A robotic mower of 9 kg drives on two rear wheels. This is the wheel body, which carries a soft tyre. Datum: the axle, and z = 0 at the end of the gearbox shaft, positive outward; millimetres.

- Shaft: hexagon, 10 across flats, over the last 24, with an M5 thread in its end. A washer and screw hold the wheel from outside.
- Tyre: moulded onto the body, from z -18 to 24.5, 190 across its lugs.
- Trim cover: five hooked arms, 6 wide and 1.8 thick, at 126° and every 72°, each centred 0.5 clockwise of its radial line as seen from outside. Their outer faces lie at radius 28, and their hooks catch 0.8 further out on a face at z = 0.
- The gearbox mount reaches out to z -28.
- Torque 8 N m at most; weight 33 N; knocks of 180 N at the tread.
- Wet grass, soil; 40,000 a year.

The tyre decides the material. A soft thermoplastic elastomer bonds to polypropylene when it is moulded over it, and 30% glass makes the body stiff enough. Both steps are injection moulding.

A barrel of 81 mm radius, with a wall of 3.6 mm at the web and 2.5 mm at its edges, carries the tyre and leaves 14 mm for rubber and lugs. A 3.5 mm web joins it to the hub. The barrel is widest at the web's outer face and narrows to both edges, so the mould parts there. Ten ribs of 1.6 mm behind the web take side knocks.

The hub surrounds the hexagon over nearly its full 24 mm. With 8 N m spread over that length and half of each flat, the pressure would be about 13 MPa. But the hole needs some draft, and fits closest at the web. With half a degree, common for a bore, it would widen inward from 10.06 to 10.5 mm across flats. To bear over even 6 mm, the plastic at the web would have to give by 0.06 mm, 1.5% of the hub's wall and close to what it can stand, and the pressure there would average about 53 MPa. The hexagon would work loose in the hub. So the hole widens only to 10.11 mm ahead of its lead-in, which takes a polished core with an ejector sleeve. With a ninth of the draft, the same torque bears over three times the length, about 18 mm. The pressure there averages about 18 MPa, with twice that at the web, where the plastic gives by 0.02 mm, 0.5% of the wall. The web closes the hexagon but for a 5.3 mm hole, so the screw clamps the web against the shaft's end.

The web's rear face lies at z = 0, and five slots through it let the cover's arms catch there.

The part in CadQuery (millimetres):

```python
"""Wheel. Here z = 0 lies 26 outside the shaft's end: add 26 to get the brief's z."""

import math
import cadquery as cq

RIB_DRAFT = math.tan(math.radians(0.6))  # of ribs, bosses and bores

HEX_AF = 10
HEX_L = 24
WHEEL_W = 44
RIM_R = 81
RIM_FACE, WEB_Z, WEB_T = -1.5, -22.5, 3.5
SPOKES = 5
POCKET_ANGLES = [126 + 360 / SPOKES * k for k in range(SPOKES)]
SNAP_U, SNAP_V, SNAP_W, SNAP_T, BARB = 28, -0.5, 6, 1.8, 0.7  # the cover's arms: radius of the outer face, offset sideways, width, thickness, and the hook's hold on the web


def rib(x0, x1, root, tip, thick=1.4):
    """An upright rib along x, of that thickness at its tip."""
    t, r = thick / 2, thick / 2 + RIB_DRAFT * abs(root - tip)
    return (
        cq.Workplane("YZ", origin=(x0, 0, 0))
        .polyline([(-t, tip), (t, tip), (r, root), (-r, root)])
        .close()
        .extrude(x1 - x0)
    )


def hexagon(across_flats, z):
    return cq.Workplane("XY", origin=(0, 0, z)).polygon(6, 2 * across_flats / math.sqrt(3))


def snap_slot(outward, inward, z0, z1):
    length = SNAP_T + inward + outward
    return (
        cq.Workplane("XY", origin=(SNAP_U + outward - length / 2, SNAP_V, z0))
        .rect(length, SNAP_W + 0.8)
        .extrude(z1 - z0)
    )


def make_wheel():
    back, inner = WEB_Z - WEB_T, RIM_R - 3
    # the barrel on which the tyre is moulded
    rim_line = [(RIM_R - 0.5, -WHEEL_W), (RIM_R, WEB_Z), (RIM_R - 0.5, RIM_FACE)]
    wheel = (
        cq.Workplane("XZ")
        .polyline([
            (0, back - HEX_L), (8.4, back - HEX_L), (8.8, back), (inner - 0.6, back), (inner, -WHEEL_W),
            *rim_line,
            (inner, RIM_FACE), (inner - 0.6, WEB_Z), (0, WEB_Z),
        ])
        .close()
        .revolve(360, (0, 0), (0, 1))
        .edges("%CIRCLE")
        .filter(lambda e: back - 0.1 < e.Center().z < WEB_Z + 0.1 and e.radius() < inner)
        .fillet(1)
    )

    spoke = rib(8, inner + 0.5, back + 1, 3 - WHEEL_W, 1.6)
    for angle in range(0, 360, 36):
        wheel = wheel.union(spoke.rotate((0, 0, 0), (0, 0, 1), angle))

    # nearly parallel, to bear along the shaft: polished core, ejector sleeve
    depth = HEX_L - 0.6
    bore = hexagon(HEX_AF + 0.06 + 2 * 0.025, back - depth).extrude(
        depth, taper=math.degrees(math.atan(0.025 / depth))
    )
    mouth = hexagon(HEX_AF + 0.06 + 2 * 0.8, back - HEX_L - 0.1).extrude(
        0.7, taper=math.degrees(math.atan((0.8 - 0.025) / 0.7))
    )
    wheel = wheel.cut(bore).cut(mouth)

    wheel = wheel.cut(cq.Workplane("XY", origin=(0, 0, back - 1)).circle(5.3 / 2).extrude(1 - back))
    slot = snap_slot(0.1, BARB + 0.4, back - 0.1, 0)
    for angle in POCKET_ANGLES:
        wheel = wheel.cut(slot.rotate((0, 0, 0), (0, 0, 1), angle))
    return wheel


result = make_wheel()
```
